Between a wide lower column cover and a narrower upper one, a robot needs a sloping ring. A post and cables run up through it, so it comes in two halves that meet at the column's axis. Design the front half.

Datum: the lower cover's top edge, on the axis. There the outline is 244 wide at 186 ahead, and 284 wide at the axis, with 65 corner radii. The upper cover starts 77 higher: 208 wide at 150 ahead, 241 wide at the axis, radii 40. Both are 1.5 mm sheet.

The lower cover is in place first. The upper one then slides on from the front; its open back is 180 wide. The part should need no tools and show no fixings. It bears only a leaning hand. The post's front face is 90 ahead of the axis. 60 robots a year.

With no screws allowed, the two covers themselves must hold it. A lip 8 mm deep drops inside the lower cover, and another, 8 mm high, stands inside the upper one. Each is 3 mm thick and lies 0.5 mm inside the sheet. To fit it, the half goes over the lower cover from the front and drops in; the upper cover then locks it down.

The upper lip cannot run all the way round, because the upper cover has to slide past it. It is 174 wide and stays at the front, so it passes the 180 opening with 3 mm on each side.

The outside rises straight for 1.6 mm, which gives a firm edge on the lower cover, then slopes to the upper outline. The front wall is 4.5 mm thick at the top and 5.2 mm at the foot. It ends 0.1 mm short of the axis to leave a joint.

Sixty a year do not pay for a mould, so it is printed from PA12 powder and painted.

The part in CadQuery (millimetres):

```python
"""Column top front: the front half of the taper from the lower cover (COLUMN) to the upper one (WAIST), caught by its lips between the two.
z = 0 is the floor, so the brief's datum lies at z = 798; ahead is -y."""

import math
import cadquery as cq


class Plan:
    """A trapezium with round corners, wider at the back."""

    def __init__(self, front, back, front_half, back_half, front_r, back_r):
        self.front = front
        self.back = back
        self.front_half = front_half
        self.back_half = back_half
        self.front_r = front_r
        self.back_r = back_r


COLUMN = Plan(-186, 145, 122, 158, 65, 25)
WAIST = Plan(-150, 115, 104, 133, 40, 15)
TAPER_Z = 798
WAIST_Z = 875
SHEET_T = 1.5
LIP_H = 8
DOOR_HALF = {COLUMN: 112, WAIST: 90}  # the opening at the back is wider than all within, so a cover draws off forward


def plan(shape, z=0, inset=0):
    lean = math.atan2(shape.back_half - shape.front_half, shape.back - shape.front)
    front_half = shape.front_half - inset * (1 / math.cos(lean) - math.tan(lean))
    back_half = shape.back_half - inset * (1 / math.cos(lean) + math.tan(lean))
    front, back = shape.front + inset, shape.back - inset
    return (
        cq.Sketch()
        .polygon([(-front_half, front), (front_half, front), (back_half, back), (-back_half, back), (-front_half, front)])
        .vertices("<Y").fillet(shape.front_r - inset)
        .reset()
        .vertices(">Y").fillet(shape.back_r - inset)
        .reset()
        .moved(cq.Location(cq.Vector(0, 0, z)))
    )


lip = SHEET_T + 0.5

taper = (
    cq.Workplane("XY")
    .placeSketch(plan(COLUMN, TAPER_Z), plan(COLUMN, TAPER_Z + 1.6), plan(WAIST, WAIST_Z))
    .loft(ruled=True)
)
lower_lip = cq.Workplane("XY").placeSketch(plan(COLUMN, TAPER_Z, lip)).extrude(-LIP_H)
upper_lip = (
    cq.Workplane("XY")
    .placeSketch(plan(WAIST, WAIST_Z, lip))
    .extrude(LIP_H)
    .intersect(
        cq.Workplane("XY", origin=(0, WAIST.front, WAIST_Z))
        .box(2 * (DOOR_HALF[WAIST] - 3), 60, LIP_H, centered=(True, True, False))
        .edges("|Z").fillet(1)
    )
)
inside = (
    cq.Workplane("XY")
    .placeSketch(
        plan(COLUMN, TAPER_Z - LIP_H, 5),
        plan(COLUMN, TAPER_Z, 5),
        plan(WAIST, WAIST_Z, 5),
        plan(WAIST, WAIST_Z + LIP_H, 5),
    )
    .loft(ruled=True)
)
front_half = cq.Workplane("XZ", origin=(0, -0.1, 0)).rect(400, 2000).extrude(400)

result = taper.union(lower_lip).union(upper_lip).cut(inside).intersect(front_half)
```
